Under a robot's arm, the nut that turns the spindle sticks out through a plastic cover. Its end needs a cap, which also serves as the upper end stop's anvil and shows the zero of rotation. Datum: the nut's lower end.

- Nut: 52 mm outside, with four M4 threads in its end on a 44 mm circle. Cap, nut and spindle turn together.
- Spindle: 25 mm, sliding through.
- Cover: a 60 mm round hole in a 2.5 mm wall, whose underside is 9 mm above the datum. Fingers and dirt should find little gap there.
- A rubber buffer, 40 mm outside and 27 inside, is glued under the cap. A collar on the spindle, its flat face 37 mm across, presses it upward with up to 1,300 N.
- The arm has a zero notch 3.2 mm wide at its edge; the cap needs a mark to line up with it.
- Visible, indoors. Yearly need: 500.

Everything here is round, so I turn a cup from 6061 bar. Its 5 mm floor lies flat on the nut's end, and the stop's 1,300 N passes through it in compression. The collar's face meets the buffer between 27 and 37 mm, so the buffer sees 1,300 / 503 mm² = 2.6 MPa there, and the floor needs no steel.

The cup's wall closes the cover's hole. At 58 mm outside it leaves 1 mm all round, where the bare nut would leave 4. It reaches 14 mm above the nut's end, past the inside of the cover's wall at 11.5. The 52 mm bore also centres the cup on the nut.

Four countersunk M4 screws hold it from below. Their heads must lie flush, because the buffer covers part of them. A 28 mm hole clears the spindle.

The zero mark is a notch in the lower edge, as wide as the arm's. It sits midway between two screws and so misses their heads.

The part in FreeCAD (millimetres):

```python
"""Nose boss; z = 0 is its lower face, 5 mm below the nut's lower end."""

import math
import FreeCAD as App
import Part
from FreeCAD import Vector


def ring(count, circle, start=0):
    """Points evenly spaced on a bolt circle."""
    return [polar(circle / 2, start + 360 * k / count) for k in range(count)]


def polar(radius, angle):
    return radius * math.cos(math.radians(angle)), radius * math.sin(math.radians(angle))


CLEAR = {3: 3.4, 4: 4.5, 5: 5.5, 6: 6.6, 8: 9, 10: 10.5, 12: 12.5}
SUNK_HEAD = 2.24  # across a countersunk head, in thread diameters
LEAD_IN = 0.5
ZERO_MARK_W, ZERO_MARK_DEPTH = 3.175, 4  # notches that line up in pairs at each hinge's zero
PULLEY_BORE = 28
NUT_D = 52
NOSE_SCREWS = ring(4, 44, 45)
NOSE_D, NOSE_H, NOSE_FLOOR = 58, 19, 5


def countersunk(size, through, x, y):
    mouth = SUNK_HEAD * size / 2
    head = Part.makeCone(mouth, size / 2, mouth - size / 2, Vector(x, y, 0))
    return head.fuse(Part.makeCylinder(CLEAR[size] / 2, through, Vector(x, y, 0)))


def zero_marks(places):
    """Notches in an edge; at each place z points out of the face and y into the piece."""
    r = ZERO_MARK_W / 2
    straight = ZERO_MARK_DEPTH - r
    a, b = Vector(-r, -ZERO_MARK_DEPTH, 0), Vector(r, -ZERO_MARK_DEPTH, 0)
    c, d = Vector(r, straight, 0), Vector(-r, straight, 0)
    outline = Part.Wire([
        Part.LineSegment(a, b).toShape(),
        Part.LineSegment(b, c).toShape(),
        Part.Arc(c, Vector(0, ZERO_MARK_DEPTH, 0), d).toShape(),
        Part.LineSegment(d, a).toShape(),
    ])
    notch = Part.Face(outline).extrude(Vector(0, 0, -ZERO_MARK_DEPTH))
    return [notch.transformed(place.toMatrix()) for place in places]


def broken(corners):
    """A closed profile of (r, z) or (r, z, chamfer) corners, with the chamfers cut."""
    points = []
    for k, (r, z, *size) in enumerate(corners):
        for other in (corners[k - 1], corners[(k + 1) % len(corners)]) if size else ():
            share = size[0] / math.dist((r, z), other[:2])
            points.append((r + (other[0] - r) * share, z + (other[1] - z) * share))
        if not size:
            points.append((r, z))
    return points


def half_section(corners):
    points = [Vector(r, 0, z) for r, z in broken(corners)]
    return Part.Face(Part.makePolygon(points + points[:1]))


NOSE_SECTION = [(PULLEY_BORE / 2, 0), (NOSE_D / 2, 0, 1), (NOSE_D / 2, NOSE_H, LEAD_IN), (NUT_D / 2, NOSE_H, LEAD_IN), (NUT_D / 2, NOSE_FLOOR), (PULLEY_BORE / 2, NOSE_FLOOR)]
NOSE_MARKS = [App.Placement(Vector(0, -NOSE_D / 2, 0), App.Rotation(Vector(0, 1, 0), 180))]

boss = half_section(NOSE_SECTION).revolve(Vector(0, 0, 0), Vector(0, 0, 1), 360)
for x, y in NOSE_SCREWS:
    boss = boss.cut(countersunk(4, NOSE_FLOOR, x, y))
for notch in zero_marks(NOSE_MARKS):
    boss = boss.cut(notch)

result = boss
Part.show(result)
```
